A low rail on each side of a robot's torso takes a 50 mm webbing strap that steadies the robot in its transport case with a pull of up to 100 N; lifting is done elsewhere. The rail lies on a flat skin 2.5 mm thick, behind which an 8 mm aluminium frame has two M4 threads 76 mm apart, and because the arm swings past it may stand no more than 20 mm proud and have no sharp edge at its ends; 100 are needed a year.

The strap needs a slot, so the rail is a small bridge: 100 mm long at its foot, 22 mm wide and 15 mm high, with an opening 60 mm long and 9 mm high. Its ends slope and are rounded at the top, so a passing arm slides over them. All edges of both long sides, the opening's included, are rounded to 1 mm, save those that lie on the skin. Without this the ends would meet the long sides in square edges, with no radius at all, which the brief forbids, and the strap would bend over edges of the bar that are just as square.

Above the opening the bar is 6 mm thick. A round recess, 14 mm across and 1.5 mm deep, and a 4 mm hole weaken its middle. Counting only 16 × 4.5 mm there, without the rounded edges, 100 N on the 60 mm span with fixed ends gives 100 × 60/8 = 750 N·mm, or about 14 MPa. PA12 carries that.

The M4 screws stand 38 mm either side of the middle, in the solid feet. Their heads bear 5 mm above the skin and are sunk 10 mm deep, away from strap and arm.

Printing suits 100 a year, and the slot needs no slide or second operation.

CAD program (FreeCAD, mm):

```python
"""Side grip."""

import math
import FreeCAD as App
import Part
from FreeCAD import Vector

CLEAR = {2: 2.4, 2.5: 2.9, 3: 3.4, 4: 4.5, 5: 5.5, 6: 6.6, 8: 9}
COUNTERBORE = {2.5: 5.1, 3: 6.2, 4: 7.6, 5: 9.5, 6: 11}


def chain(arcs):
    """A face from corners (one point) and arcs (three points), joined by straight lines."""
    edges = []
    for arc, following in zip(arcs, arcs[1:] + arcs[:1]):
        if len(arc) == 3:
            edges.append(Part.Arc(*arc).toShape())
        if (following[0] - arc[-1]).Length > 1e-6:
            edges.append(Part.LineSegment(arc[-1], following[0]).toShape())
    return Part.Face(Part.Wire(edges))


def outline(corners, y):
    """A polygon of (x, z) or (x, z, corner radius), drawn at y."""
    points, arcs = [Vector(c[0], y, c[1]) for c in corners], []
    for k, (corner, p) in enumerate(zip(corners, points)):
        if len(corner) == 2:
            arcs.append((p,))
            continue
        a = (points[k - 1] - p).normalize()
        b = (points[(k + 1) % len(points)] - p).normalize()
        half = a.getAngle(b) / 2
        run, rise = corner[2] / math.tan(half), corner[2] / math.sin(half) - corner[2]
        arcs.append((p + a * run, p + (a + b).normalize() * rise, p + b * run))
    return chain(arcs)


def counterbore(places, size, grip, above):
    """Holes for cap screws whose heads bear at these places."""
    holes = []
    for p in places:
        holes.append(Part.makeCylinder(CLEAR[size] / 2, grip, p - Vector(0, 0, grip)))
        holes.append(Part.makeCylinder(COUNTERBORE[size] / 2, above, p))
    return holes


profile = outline([
    (50, 0), (46, 15, 5), (-46, 15, 5), (-50, 0),
    (-30, 0), (-30, 9, 3), (30, 9, 3), (30, 0),
], -11)
grip = profile.extrude(Vector(0, 22, 0))

# both long sides, for arm and strap; the edges on the skin stay square
sides = [e for e in grip.Edges if abs(e.CenterOfMass.y) > 10 and e.CenterOfMass.z > 1]
grip = grip.makeFillet(1, sides)

for hole in counterbore([Vector(x, 0, 5) for x in (-38, 38)], 4, 5, 12):
    grip = grip.cut(hole)
grip = grip.cut(Part.makeCylinder(14 / 2, 1.5, Vector(0, 0, 13.5)))
grip = grip.cut(Part.makeCylinder(4 / 2, 15))

result = grip
Part.show(result)
```
